This is the moving half of a sewer robot's tail hinge. It joins the round tail housing to a fork on the hull. Datum: the hinge axis, rearward and up positive.

- Fork: gap 52 wide; pins of 12 mm enter from both sides and reach to 9 from the centre plane. Plain bushes 12 x 14 x 12 run on them.
- Stop face on the fork: 12 ahead of the axis, from 42 below it downward. The fork's rounded end reaches 36.4 from the axis. From straight, the tail folds upward by 90°.
- Tail housing: flat front face 50 behind, centre 7 below; four M5 threads on a 107 mm circle, at 45°.
- Cable gland on that face, 6 below the axis, 15 across flats; its 7 mm cable runs forward between the pins.
- Rope sling: two M6 studs, 12 long, pointing down (they are screwed in from above), 30 behind, 38.8 apart.
- Pull: 1,000 N by tether or sling. Wet.
- 60 a year.

The cable has to cross the hinge close to its axis, so the tongue has two prongs with 26 mm between them instead of one middle lug. Each prong is 12.8 thick, takes a whole bush and leaves 0.2 to the fork. Their lower front ends reach 52 below the axis and rest on the fork's stop face when the tail is straight.

Behind them a plate, 92 by 90 and 12 thick, bolts to the tail housing. Its front lies 38 from the axis and so swings past the fork's end with 1.6 to spare. The pull bends it little: 500 N × 18 mm on each side gives about 4 MPa in the full section, and about 6 MPa in the middle, where the gland's hole leaves 65 of the 90 mm.

A 25 mm hole in the plate lets a socket spanner reach the gland. The M5 heads are sunk by 5 into the plate's front.

The M6 threads for the sling go 14 deep into the prongs' top edges, so a recovery pull passes straight into the thick metal. The piece is milled from solid 6061.

The part in CadQuery (millimetres):

```python
"""Tail tongue. The hinge axis lies along x at y = 412, z = 88; y points rearward and z up."""

import cadquery as cq

TAP_DRILL = {2: 1.6, 2.5: 2.05, 3: 2.5, 4: 3.3, 5: 4.2, 6: 5, 10: 9, 14: 12}
CLEAR = {2: 2.4, 2.5: 2.9, 3: 3.4, 4: 4.5, 5: 5.5, 6: 6.6}
CAP_HEAD = {2: 3.8, 2.5: 4.5, 3: 5.5, 4: 7, 5: 8.5, 6: 10}
FOLD_Y, FOLD_Z, FORK_X, STOP_Y, JUMPER_Z = 412, 88, 26, 400, 82
TAIL_Z = 81
BLOCK_Y = 450
TAIL_FRONT = 462
TAIL_PCR = 53.5
SLING_X = 19.4
SLING_Y = 442
TONGUE_TOP = 126


def tap(point, m, depth):
    """Blind threads, drilled two pitches deeper."""
    d = TAP_DRILL[m]
    drilled = depth + 2 * (m - d)
    return (
        cq.Workplane("XZ", origin=point)
        .polyline([(0, 0), (m / 2, 0), (m / 2, -depth), (d / 2, -depth), (d / 2, -drilled), (0, -drilled - 0.3 * d)])
        .close()
        .revolve(360, (0, 0), (0, 1))
    )


x = FORK_X - 0.2
height = TONGUE_TOP - (TAIL_Z - 45)

tongue = (
    cq.Workplane("XZ", origin=(0, TAIL_FRONT, TAIL_Z))
    .rect(2 * 46, height)
    .extrude(TAIL_FRONT - BLOCK_Y)
    .edges("|Y")
    .chamfer(5)
    .copyWorkplane(cq.Workplane("XZ", origin=(0, BLOCK_Y, TAIL_Z)))
    .pushPoints([(s * (13 + x) / 2, 0) for s in (-1, 1)])
    .rect(x - 13, height)
    .extrude(BLOCK_Y - STOP_Y)
    .copyWorkplane(cq.Workplane("YZ", origin=(x, FOLD_Y, FOLD_Z)))
    .hole(14)
    .copyWorkplane(cq.Workplane("XZ", origin=(0, BLOCK_Y, JUMPER_Z)))
    .hole(25)  # takes a slotted socket spanner for the gland
    .copyWorkplane(cq.Workplane("XZ", origin=(0, BLOCK_Y, TAIL_Z)))
    .polarArray(TAIL_PCR, 45, 360, 4)
    .cboreHole(CLEAR[5], CAP_HEAD[5] + 1, 5)
)
for s in (-1, 1):
    tongue = tongue.cut(tap((s * SLING_X, SLING_Y, TONGUE_TOP), 6, 14))

result = tongue
```
